This leaf closes an inspection hatch, 400 mm wide and 450 mm high, in a screen's dust hood. Measured from the hatch's middle on the hood's outer face: two hinges 260 mm apart have their axis 235 mm downhill and 12 mm out, and their leaves lie 10 mm off the hood, reaching 55 mm in from the axis. A latch bar turns on an M8 shoulder screw 70 mm uphill; an 8 mm stop pin belongs 28 mm downhill of that screw and 16.8 mm above it. A sponge gasket, 8 mm thick and 8 mm wide, is squeezed to 6 mm and pushes back with about 170 N. Hinge knuckles and the latch's keeper leave 227 mm of room downhill and 235 mm uphill. Both sides of the hood have doors, 160 a year in all.

Gasket and hinges fix the thickness: the gasket needs a 6 mm gap and the hinge leaves lie 10 mm off the hood, so a 4 mm plate fits between without packing. Flat mild steel of that thickness needs no folded rim against 170 N spread round its edge, and weighs 7 kg.

The leaf is 450 x 500 mm, a lap of 25 mm all round the hatch, which gives the gasket a seat outside the opening. Its corners are rounded by 5 mm.

There are only two holes: 8.5 mm for the latch's screw and 8.2 mm for the stop pin, which is plug welded from behind. As the plate is flat and otherwise symmetrical, one laser-cut blank turned over serves the other side of the hood. It is painted after welding.

CAD program (CadQuery, mm):

```python
"""Door, as it hangs on the hood's right side, looking downhill: x runs downhill, y up, z out of the hood.

The origin is the middle of the door's inner face, 6 mm out from the hood's outer face.
"""

import cadquery as cq

DOOR_W = 450
DOOR_H = 500
DOOR_T = 4
LATCH_Y = -70
LATCH_W = 25
REST_D = 8
REST_X = 28
REST_Y = (LATCH_W + REST_D) / 2 + 0.3

door = (
    cq.Workplane("XY")
    .rect(DOOR_W, DOOR_H)
    .extrude(DOOR_T)
    .edges("|Z")
    .fillet(5)
)

latch_hole = (
    cq.Workplane("XY")
    .center(LATCH_Y, 0)
    .circle(8.5 / 2)
    .extrude(DOOR_T)
)
rest_hole = (
    cq.Workplane("XY")
    .center(LATCH_Y + REST_X, REST_Y)
    .circle(REST_D / 2 + 0.1)
    .extrude(DOOR_T)
)

result = door.cut(latch_hole).cut(rest_hole)
```
